- Passes torque from a gear's ring to the steel steering column in a ride-on car: up to 5 N m, both ways.
- Datum: the floor of the ring's socket, on the column's axis.
- The acetal socket is 13.5 mm deep and 49.8 mm across at its mouth, narrowing 0.6° a side. Thirteen round grooves at a pitch of 22.5° reach 54.8 mm across; one wide groove spans 30° to each side of its middle.
- Column: 10 mm round, with a 3 mm spring pin, 24 mm long, crossing it 7.7 mm above the floor, square to the wide groove's middle.
- A bolt further down also crosses column and gear, so their angle must come out right every time.
- The disc slides along the column before pinning, and into the socket together with it.
- Outdoors, damp; 50,000 a year.

The socket sets the outline: thirteen ribs and one wide key, each 0.23 mm clear. The key allows only one position, so the bolt's holes line up.

The weak place is the pin in the plastic. It bears on about 6.8 mm each side of the column at a mean radius of 8.6 mm, so 5 N m gives 291 N a side and 14 MPa on average. A solid rib 6.6 mm wide follows the pin across the disc for that reason. Acetal carries this and keeps its size in damp air.

The disc is 16.7 mm thick and cored from the back, leaving a hub round the column and walls of mostly 1.8 to 2.5 mm. The wide key and the ribs, with the rim behind them, are still about 4.3 mm thick, as is the plastic between the column and the off-centre hole, so sinks or voids are likely there. Inside the socket a sink only adds a little clearance; if one shows on the face over the key, the key must be cored from the back too, to a wall of 1.8 mm. Two slides meet at the column to form the pin's hole, which therefore widens slightly outward. The face also has a half-round groove and a 14 mm hole off centre.

The part in CadQuery (millimetres):

```python
"""Drive disc, with the column on Z and its face toward +Z; the floor of the ring's socket lies at Z = 52."""

from math import acos, atan2, cos, degrees, hypot, radians, sin, tan
import cadquery as cq


def polar(r, angle, start=(0, 0)):
    return start[0] + r * cos(radians(angle)), start[1] + r * sin(radians(angle))


COLUMN_AT = (0, 0)
WALL = 2.5
RIB = 1.4
FINE_DRAFT = 0.6
EARS = ((-25, 53.5, 52.5), (81, 48.5, 47))
EAR_OVER_HOLE = 9
AXIS_HEIGHT = EARS[0][1] + EAR_OVER_HOLE
RING_FLOOR = 52
FLUTES = 16
DISC_R = 24.7
DISC_RIB_R = 27.2
DISC_RIB_D = 5
DISC_KEY_ANGLE = 30
DISC_FACE, DISC_WALL, DISC_EDGE, DISC_BLEND, DISC_HUB_D = 68.7, 1.8, 0.5, 0.8, 14.2
DISC_HOLE_D, DISC_HOLE_X, DISC_STEP_X, DISC_STEP = 14, 16.5, 24.3, 0.7
GROOVE_W, GROOVE_L = 9, 45
KEY_D = 3
KEY_Z = 59.7
COLUMN_D = 10
COLUMN_PLAY = 0.3


def slope(angle):
    return tan(radians(angle))


def posts(places, d, z0, z1, angle=FINE_DRAFT):
    """Round bosses or holes, d across at z0, narrowing toward z1."""
    one = (
        cq.Workplane("XZ")
        .polyline([(0, z0), (d / 2, z0), (d / 2 - abs(z1 - z0) * slope(angle), z1), (0, z1)])
        .close()
        .revolve(360, (0, 0, 0), (0, 1, 0))
        .val()
    )
    return cq.Workplane("XY").pushPoints(places).eachpoint(lambda at: one.moved(at))


def eased(shape, radius):
    return shape.faces(">Z").edges().fillet(radius)


def rib(a, b, z0, z1, width=RIB):
    return (
        cq.Workplane("XY", origin=((a[0] + b[0]) / 2, (a[1] + b[1]) / 2, z0))
        .transformed(rotate=(0, 0, degrees(atan2(b[1] - a[1], b[0] - a[0]))))
        .rect(hypot(b[0] - a[0], b[1] - a[1]), width)
        .extrude(z1 - z0, taper=FINE_DRAFT)
    )


def disc_outline(play=0.0):
    """Thirteen round ribs and one wide key; with play, the socket in the ring."""
    step, r = 360 / FLUTES, DISC_RIB_R - DISC_RIB_D / 2
    end = DISC_KEY_ANGLE - degrees(DISC_RIB_D / 2 / r)
    root, round_r, blend = DISC_R + play, DISC_RIB_D / 2 + play, DISC_BLEND - play
    # angle at the disc's centre between a rib and the blend beside it
    aside = degrees(acos(((root + blend) ** 2 + r**2 - (round_r + blend) ** 2) / (2 * (root + blend) * r)))

    def flank(angle, side):
        """Ends of the blend beside a rib: on the rib, on the disc."""
        x, y = polar(r, angle)
        bx, by = polar(root + blend, angle + side * aside)
        t = round_r / (round_r + blend)
        return [(x + (bx - x) * t, y + (by - y) * t), polar(root, angle + side * aside)]

    points = flank(end, 1)
    for i in range(2, FLUTES - 1):
        points += flank(i * step, -1)[::-1] + flank(i * step, 1)
    points += flank(-end, -1)[::-1] + [polar(r + round_r, -end)]

    outline = (
        cq.Workplane("XY", origin=(0, 0, DISC_FACE))
        .moveTo(*polar(r + round_r, -end))
        .threePointArc((r + round_r, 0), polar(r + round_r, end))
    )
    for point in points:
        outline = outline.tangentArcPoint(point, relative=False)
    return outline.close()


def key_core():
    """The disc's hole for the spring pin, which widens outward from the column"""
    r, wide = KEY_D / 2, KEY_D / 2 + AXIS_HEIGHT * slope(FINE_DRAFT)
    return (
        cq.Workplane("XY", origin=(0, 0, KEY_Z))
        .polyline([(0, -AXIS_HEIGHT), (wide, -AXIS_HEIGHT), (r, 0), (wide, AXIS_HEIGHT), (0, AXIS_HEIGHT)])
        .close()
        .revolve(360, (0, 0, 0), (0, 1, 0))
    )


back, under = RING_FLOOR, DISC_FACE - WALL
bore, hole_at = COLUMN_D + COLUMN_PLAY, (DISC_HOLE_X, 0)
groove = (
    cq.Workplane("XZ")
    .center(0, DISC_FACE + 0.3)
    .circle(GROOVE_W / 2)
    .extrude(GROOVE_L / 2, both=True)
    .intersect(rib((0, -GROOVE_L / 2), (0, GROOVE_L / 2), DISC_FACE, DISC_FACE - GROOVE_W, GROOVE_W + 2))
    .cut(eased(posts([COLUMN_AT], DISC_HUB_D + 0.3, DISC_FACE - GROOVE_W, DISC_FACE, 1), DISC_EDGE))  # the hub stands in it
)
room = (  # cored from the back
    posts([COLUMN_AT], 2 * (DISC_R - DISC_WALL), back, under)
    .cut(posts([COLUMN_AT], DISC_HUB_D, under, back))
    .cut(posts([hole_at], DISC_HOLE_D + 2 * DISC_WALL + 0.3, under, back))
    .cut(rib((0, -DISC_R), (0, DISC_R), under, KEY_Z - KEY_D / 2 - DISC_WALL, KEY_D + 2 * DISC_WALL))
    .cut(rib((0, -DISC_R), (0, DISC_R), under, under - 2.5, GROOVE_W + 2))
    .cut(rib(COLUMN_AT, (-DISC_R, 0), under, back + 3))
    .cut(rib(COLUMN_AT, hole_at, under, back, 7.4))
)
disc = (
    eased(disc_outline().extrude(back - DISC_FACE, taper=FINE_DRAFT), DISC_EDGE)
    .cut(room)
    .cut(groove)
    .cut(
        cq.Workplane("XY", origin=(DISC_STEP_X, 0, DISC_FACE))
        .box(10, 2 * DISC_R, 2 * DISC_STEP, centered=(False, True, True))
    )
    .cut(posts([hole_at], DISC_HOLE_D, DISC_FACE, back))
    .cut(posts([COLUMN_AT], bore + 0.3, DISC_FACE, back))
    .cut(key_core())
)

result = disc
```
